A 13 kg battery in a painted steel case slides into a robot from the rear, and technicians swap it by hand. It needs something to run against at the top and at the end of its travel. I want one piece for both jobs: two overhead and two on the end wall, 600 a year.

The case is 244 mm wide, 221.5 mm long and 160 mm high. Overhead, an aluminium deck 4 mm thick lies 7 mm above it; the case may rattle by about 1 mm, no more. At the end there is a 3 mm steel wall, on which a connector frame stands out by 4 mm. The case must stop before it touches that frame, but no more than 7 mm from the wall. Both sheets can be tapped.

Hard braking pushes with about 20 N, a bump against a wall with perhaps 600 N. The paint should survive years of swaps, dry and without grease.

Steel paint sliding dry on a strip calls for a smooth plastic, so I use acetal. The section is a plain 20 × 6 mm bar, so it is sawn to length and only the ends and screw holes are milled.

The 6 mm thickness serves both places. Overhead it leaves 1 mm above the case. On the end wall it stops the case 2 mm before the connector frame.

The strip is 220 mm long, close to the case's length and a little less than its width. Both ends are ramped by 3 mm at 15 degrees, so the case's edge rides under instead of catching, and the strip can be fitted either way round.

Two M4 screws, 160 mm apart, go into the tapped sheet. Their countersinks are cut 0.8 mm wider than the usual 9.2 mm, which sinks the heads about 0.5 mm below the surface and keeps them off the paint.

A bump of 600 N spreads over two strips, well under 1 MPa.

CAD program (CadQuery, mm):

```python
"""Battery strip."""

import math
import cadquery as cq

SIDES = (1, -1)
CLEAR = {3: 3.4, 4: 4.5, 5: 5.5, 6: 6.6, 8: 9, 10: 11}  # ISO 273, medium
STRIP = (20, 220, 6)
STRIP_RAMP = (3, 15)
STRIP_SCREWS = 160
SUNK = {4: 9.2, 5: 11.4, 6: 13.7, 8: 18.2}  # countersinks for ISO 10642 heads


def run_of(ramp):
    depth, angle = ramp
    return depth / math.tan(math.radians(angle))


def ramped(length, top, ramp):
    """Seen from the side, a strip of height top with a ramp at each end."""
    end, shoulder = length / 2, length / 2 - run_of(ramp)
    return [
        (-end, 0),
        (end, 0),
        (end, top - ramp[0]),
        (shoulder, top),
        (-shoulder, top),
        (-end, top - ramp[0]),
    ]


width, length, height = STRIP
result = (
    cq.Workplane("YZ")
    .polyline(ramped(length, height, STRIP_RAMP))
    .close()
    .extrude(width / 2, both=True)
    .faces(">Z")
    .workplane(origin=(0, 0, height))
    .pushPoints([(0, k * STRIP_SCREWS / 2) for k in SIDES])
    .cskHole(CLEAR[4], SUNK[4] + 2 * 0.4, 90)
)
```
